Job: the fixed half of the click lock in a folding rule's joint. Two sprung catches on the facing slat drop into it when the rule is straight and when it is folded, and slide over it in between.

Datum: pivot axis and this part's working face.

- Catches: centred at ±6 mm, tops 1.8 x 1 mm, longer side along the slat, flanks at 45°, 0.45 mm high. They rise from a face 0.15 mm away and press with 30 to 50 N each.
- No angular play when locked; lengthwise play under 0.05 mm, since nine joints add up.
- Rivet shank: 2.5 mm, turning in this part.
- Slat: beech, 16 mm wide. Four slits, 0.4 mm wide and 2.4 mm deep from the datum face, lie along it at ±12 mm, ±4.5 mm across, and take 0.9 N·m.
- Service: 10,000 openings, oiled. Quantity: 4.5 million a year.

Catches pressing 50 N through less than 2 mm² would crush wood, so they run on hardened steel: 0.5 mm C67S strip (listed as C45), stamped soft, then hardened and epoxy-coated.

At this plate's face a catch measures 2.4 x 1.6 mm. The windows are 1.6 mm wide, so the flanks bear on both long edges and leave no angular play. They are 2.44 mm long, which allows 0.04 mm lengthwise. One press stroke punches both windows and the 2.6 mm pivot hole, so their spacing comes from the tool.

The catches' tops sweep a 6.9 mm radius. The middle is therefore 14.4 x 13.8 mm, with corners cut off where nothing runs; that still fits within the 16 mm slat.

Beyond the middle the strip narrows to 6 mm and ends in four tangs, each 5 mm long and 2.3 mm deep. Pressed into the slits, they carry the torque at 12 mm from the pivot.

The plate is not made flat, as it is drawn. Before hardening it is bent 1.5° toward the catches along two lines across it, 3 mm each side of the pivot, and the catches' 30 N just flattens it. So it bears on the wood only at these bends, close to the rivet, and the slat stays straight.

CAD program (OpenSCAD, mm):

```openscad
// Catch plate. Drawn pressed flat as it sits. Its hole bears the rivet; its windows lock the joint folded and open, across and lengthwise.

$fn = 96;

STRIP = 0.5;
PLATE_L = 29;
PLATE_R = 0.4;
WAIST_W = 6;
LEAF_W = 9.5;
TRACK_L = 14.4;  // the catch plate's, on which the catches ride
TRACK_W = 13.8;
TANG_SPAN = LEAF_W;
TANG_W = 5;
TANG_DEPTH = 2.3;
TANG_BEND = 0.75;
TANG_TIP = 0.5;
TANG_X = (PLATE_L - TANG_W) / 2;
CATCH_X = 6;
CATCH_L = 1.8;
CATCH_W = 1;
LIFT = 0.3;
END_PLAY = 0.04;  // the windows' ends fit the catches, so they and not the rivet keep the rule's length
WINDOW_L = CATCH_L + 2 * LIFT + END_PLAY;
WINDOW_W = CATCH_W + 2 * LIFT;
SHANK_D = 2.5;
PLATE_HOLE = SHANK_D + 0.1;  // the shank runs in the steel, clear of the wood
eps = 0.01;

// A bar along X, its two upper edges rounded.
module bent_bar(length, span, bottom, top, bend) {
    rotate([90, 0, 90])
        linear_extrude(length, center = true)
            hull() {
                for (y = [-1, 1] * (span / 2 - bend))
                    translate([y, top - bend]) circle(bend);
                translate([-span / 2, bottom]) square([span, top - bend - bottom]);
            }
}

// A block under the wide middle.
module middle(length, width, bottom, top) {
    translate([-length / 2, -width / 2, bottom])
        cube([length, width, top - bottom]);
}

// The plate from above; it runs past the tangs, whose outer edges stay square.
module outline(length, width) {
    corner = (width - WAIST_W) / 2;
    tang_start = TANG_X - TANG_W / 2;
    side = [
        [PLATE_L, TANG_SPAN],
        [tang_start, TANG_SPAN],
        [tang_start, WAIST_W / 2],
        [length / 2, WAIST_W / 2],
        [length / 2 - corner, width / 2]
    ];
    half = concat(side, [for (i = [len(side) - 1 : -1 : 0]) [-side[i][0], side[i][1]]]);

    offset(r = -PLATE_R) offset(delta = PLATE_R)
        offset(r = PLATE_R) offset(delta = -PLATE_R)
            polygon(concat(half, [for (p = half) -p]));
}

// A strip with a wide middle, a pivot hole and four tangs, which lie along the grain and carry the torque.
module plate_body(length, width) {
    difference() {
        intersection() {
            union() {
                bent_bar(PLATE_L, TANG_SPAN, -TANG_DEPTH, 0, TANG_BEND + STRIP);
                middle(length, width + 2 * eps, -TANG_DEPTH, 0);
            }
            translate([0, 0, -TANG_DEPTH - eps])
                linear_extrude(TANG_DEPTH + 2 * eps) outline(length, width);
        }

        // inside
        bent_bar(PLATE_L + 2 * eps, TANG_SPAN - 2 * STRIP, -TANG_DEPTH - eps, -STRIP, TANG_BEND);
        middle(length, width + 4 * eps, -TANG_DEPTH - eps, -STRIP);

        // chamfers on the tangs' tips
        for (x = [-TANG_X, TANG_X], side = [-1, 1])
            translate([x + side * (TANG_W / 2 + TANG_TIP), 0, -TANG_DEPTH - TANG_TIP])
                rotate([90, 0, 0])
                    cylinder(r = 3 * TANG_TIP, h = TANG_SPAN + 2 * eps, center = true, $fn = 4);

        translate([0, 0, -STRIP - eps])
            cylinder(d = PLATE_HOLE, h = STRIP + 2 * eps);
    }
}

module windows() {
    for (x = [-CATCH_X, CATCH_X])
        translate([x, 0, -STRIP - eps])
            linear_extrude(STRIP + 2 * eps)
                offset(r = PLATE_R) offset(delta = -PLATE_R)
                    square([WINDOW_L, WINDOW_W], center = true);
}

difference() {
    plate_body(TRACK_L, TRACK_W);
    windows();
}
```
